Propeller for two of the four rotors of a 73 g toy quadcopter. Seen from above it turns anticlockwise.

Datum: top end of the driving post, on the rotor's axis, z up, mm.

- Post: acetal, 3.0 across, with a flat 1.2 from the axis; 4.4 long. A gate stub up to 0.6 across may stand on its end, 0.85 off the axis towards the flat.
- Screw into the post: 1.2 x 5, head 2.3 across and 1.0 high; it must not stand proud.
- Guard round the rotor: bore radius 36.2.
- Spokes below: tops at z -6.3. Housing rim: z -5.7, out to radius 7.3, and to 10.9 on one side, over the motor.
- Lift: 18.3 g at 11,000 rpm for about 1.55 mN m; 14,000 rpm at most.
- It hits curtains and furniture, and is replaced at home with a screwdriver.
- Number needed: 400,000 a year.

Blades that strike things must bend and spring back, so the propeller is moulded in PA6, which is tougher than ABS.

At 68 mm across it leaves 2.2 mm to the guard. Three blades share the lift. Each is 10.5 mm wide and pitched 22° near the root, narrowing to about 5.7 mm and 12° at the tip, since the tip moves faster. Thickness falls from 0.85 to 0.7 mm. The lowest edge passes 3 mm above the spokes, and the blades clear the housing's rim by 2.6 mm.

The hub is 5.1 mm across. Its socket is 0.03 mm larger than the post all round, with a flat that takes the torque, and has a small pocket for the gate stub so that the roof seats on the post's end. The screw's head lies in a recess 1.2 mm deep, below the hub's top, over a roof 1.1 mm thick.

CAD program (CadQuery, mm):

```python
"""Propeller CCW. Its origin is on the axis in the hub's underside, 4.1 mm below the brief's datum, the post's top end; z is up.

POST_TOP and HUB_Z are heights in the aircraft; only their difference, the socket's depth, counts here.
"""

from math import radians, tan
import cadquery as cq

DRAFT = 1.0  # degrees, on walls
RIB_DRAFT = 0.6  # degrees, on ribs, bosses and bores
LEAD_IN = 0.3
POST_D = 3
POST_FLAT = 1.2
POST_TOP = 30.7
POST_GATE = 0.85  # from the axis towards the flat: here the post's gate may leave a stub
PROP_D, BLADES = 68, 3
HUB_D, HUB_Z, HUB_H, HUB_WAIST = 5.1, 26.6, 6.4, 3.9
HUB_SEAT, HUB_RECESS_D = 5.2, 2.6
LEADING_Y, LEADING_Z, TIP_ROUND = 2.0, 5.0, 1.3
BLADE_ROWS = [  # x along the blade, trailing edge y and z, camber, thickness
    (1.0, -0.8, 3.9, 0.1, 1.2),
    (8.6, -7.8, 1.1, 0.55, 0.85),
    (35.0, -3.4, 3.9, 0.25, 0.7),
]
PROP_SCREW_HOLE = 1.4


def lean(height, angle=DRAFT):
    return height * tan(radians(angle))


def pin(d, root, tip, draft=RIB_DRAFT):
    """A drafted boss, or the hole that a drafted pin leaves; d is its size at the tip."""
    height = abs(tip - root)
    way = cq.Vector(0, 0, 1 if tip > root else -1)
    return cq.Workplane(obj=cq.Solid.makeCone(d / 2 + lean(height, draft), d / 2, height, cq.Vector(0, 0, root), way))


def blade_section(row):
    x, y, z, bow, thickness = row
    edge, middle = 0.25, thickness / 2
    mid_y, mid_z = (LEADING_Y + y) / 2, (LEADING_Z + z) / 2 + bow
    return (
        cq.Workplane("YZ", origin=(x, 0, 0))
        .moveTo(LEADING_Y, LEADING_Z + edge)
        .threePointArc((mid_y, mid_z + middle), (y, z + edge))
        .lineTo(y, z - edge)
        .threePointArc((mid_y, mid_z - middle), (LEADING_Y, LEADING_Z - edge))
        .close()
        .val()
    )


def make_blade():
    blade = cq.Workplane(obj=cq.Solid.makeLoft([blade_section(row) for row in BLADE_ROWS], True))
    # the rounded tip
    edges = [(0, LEADING_Y + 0.05), (0, -PROP_D / 4), *[(x, y - 0.05) for x, y, *_ in BLADE_ROWS[1:]], (BLADE_ROWS[-1][0], LEADING_Y + 0.05)]
    disc = cq.Workplane("XY").circle(PROP_D / 2).extrude(HUB_H).rotate((0, 0, 0), (0, 0, 1), 180)
    plan = (
        cq.Workplane("XY")
        .polyline(edges)
        .close()
        .extrude(HUB_H)
        .intersect(disc)
        .edges("|Z")
        .filter(lambda e: e.Center().x > PROP_D / 4)
        .fillet(TIP_ROUND)
    )
    return blade.intersect(plan)


def make_propeller_ccw():
    r, socket = HUB_D / 2, POST_TOP - HUB_Z
    part = (
        cq.Workplane("XZ")
        .polyline([(0, 0), (r - lean(HUB_WAIST), 0), (r, HUB_WAIST), (r - lean(HUB_H - HUB_WAIST), HUB_H), (0, HUB_H)])
        .close()
        .revolve(360, (0, 0), (0, 1))
        .faces(">Z")
        .edges()
        .fillet(0.4)
    )
    blade = make_blade()
    for i in range(BLADES):
        part = part.union(blade.rotate((0, 0, 0), (0, 0, 1), i * 360 / BLADES))
    # the socket for the driving post, with its flat
    flat = cq.Workplane("XY").box(POST_D, POST_D, socket, centered=(False, True, False)).translate((POST_FLAT + 0.03, 0, 0))
    part = part.cut(cq.Workplane("XY").circle(POST_D / 2 + 0.03).extrude(socket).cut(flat))
    part = part.cut(pin(POST_D - 0.1 - LEAD_IN, 0, 1.5 * LEAD_IN, draft=45))
    top = cq.Workplane("XY", origin=(0, 0, socket))
    part = part.cut(top.center(POST_GATE, 0).circle(0.7 / 2).extrude(0.5))  # room for the gate's stub
    part = part.cut(top.circle(PROP_SCREW_HOLE / 2).extrude(HUB_SEAT - socket))
    return part.cut(pin(HUB_RECESS_D, HUB_H, HUB_SEAT))


result = make_propeller_ccw()
```
